An injection valve switches liquid at 400 bar between six ports. This part turns against the fixed port face and joins the ports in pairs.

The port face is flat, uncoated stainless steel 316. Its six holes, 0.75 mm across, lie on a 2.6 mm radius at 90°, 150° and so on. In one position the part joins 150 to 210°, 270 to 330° and 30 to 90°; turned by 60°, it joins the other three pairs.

Behind it is a flat shaft head 22 mm across, 4 mm from the port face. Three 2.5 mm pins stand 3 mm out of the head at radius 7.5, at 0, 100 and 230°. The surrounding bore is 22.4 mm. Springs press the part on the port face with 2.85 kN.

Solvents are water, methanol and acetonitrile. Quantity: 150 a year, plus spares.

The contact pressure must exceed 400 bar, or 40 MPa, everywhere between the grooves. The part is 20 mm across and 4 mm thick to reach the pins and fill the gap, but only a raised face 9.3 mm across touches the steel. Less the grooves that is 56 mm², and 2.85 kN gives 51 MPa, or 42 MPa once all three grooves push back at 400 bar.

PPS with 40 % glass is stiff enough for that and stands the solvents. But the glass is harder than the bare steel of the port face and will score it, so the designer of the port face is asked to have it hard-chromed, about 0.02 mm thick, and lapped flat before it is used. The glass may wear the chrome, so life has to be tested.

Three arc grooves, each 60° between its end centres, are milled 1.1 mm wide and 0.4 mm deep. They cover the 0.75 mm holes with some error in angle. About 1.5 mm of land remains between neighbouring grooves and outside them.

The pin holes are 2.55 mm and go right through, at 0, 100 and 240°. Their spacing of 100, 140 and 120° lets the seal go on in one position only. With the third hole at 230°, where the shaft head has its pin, the spacing would be 100, 130 and 130°, and the seal would also go on upside down, where it joins no ports. The shaft's designer is therefore asked to move that pin by 10°, to 240°; with the pin at 230° the seal doesn't go on. The pins end 1 mm below the port face.

CAD program (FreeCAD, mm):

```python
"""Rotor seal."""

import math
import FreeCAD as App
import Part
from FreeCAD import Vector

PORT_SEAT = 10.8
PORT_CIRCLE = 8
PORT_TILT = 30
PORT_ANGLES = range(90, 450, 60)
SEAL_CIRCLE = PORT_CIRCLE - PORT_SEAT * math.sin(math.radians(PORT_TILT))
SWITCH_ANGLE = 60
GROOVE = (1.1, 0.4)
ROTOR_SEAL, ROTOR_FACE, ROTOR_PIN, ROTOR_PINS = (20, 4), 9.3, 2.5, (7.5, (0, 100, 240))  # its face bears 51 MPa; the pins take it one way only, as all three spacings differ


def polar(radius, angles, z=0):
    return [Vector(radius * math.cos(math.radians(a)), radius * math.sin(math.radians(a)), z) for a in angles]


def make_groove(start, z):
    """An arc slot with round ends, from z up."""
    width, depth = GROOVE
    middle, end = start + SWITCH_ANGLE / 2, start + SWITCH_ANGLE
    outer = polar(SEAL_CIRCLE + width / 2, (start, middle, end), z)
    inner = polar(SEAL_CIRCLE - width / 2, (end, middle, start), z)
    first, last = polar(SEAL_CIRCLE, (start, end), z)
    first_tip = first + polar(width / 2, [start - 90])[0]
    last_tip = last + polar(width / 2, [end + 90])[0]
    arcs = [
        Part.Arc(*outer),
        Part.Arc(outer[2], last_tip, inner[0]),
        Part.Arc(*inner),
        Part.Arc(inner[2], first_tip, outer[0]),
    ]
    return Part.Face(Part.Wire([arc.toShape() for arc in arcs])).extrude(Vector(0, 0, depth))


def make_rotor_seal():
    d, t = ROTOR_SEAL
    rotor = Part.makeCone(d / 2 - 0.3, d / 2, 0.3).multiFuse([
        Part.makeCylinder(d / 2, t - 0.8, Vector(0, 0, 0.3)),
        Part.makeCylinder(ROTOR_FACE / 2, 0.5, Vector(0, 0, t - 0.5)),
    ]).removeSplitter()
    pins = [Part.makeCylinder((ROTOR_PIN + 0.05) / 2, t, point) for point in polar(*ROTOR_PINS)]
    # from 150 to 210, 270 to 330 and 30 to 90 degrees
    grooves = [make_groove(angle, t - GROOVE[1]) for angle in PORT_ANGLES[1::2]]
    for tool in pins + grooves:
        rotor = rotor.cut(tool)
    return rotor


result = make_rotor_seal()
Part.show(result)
```
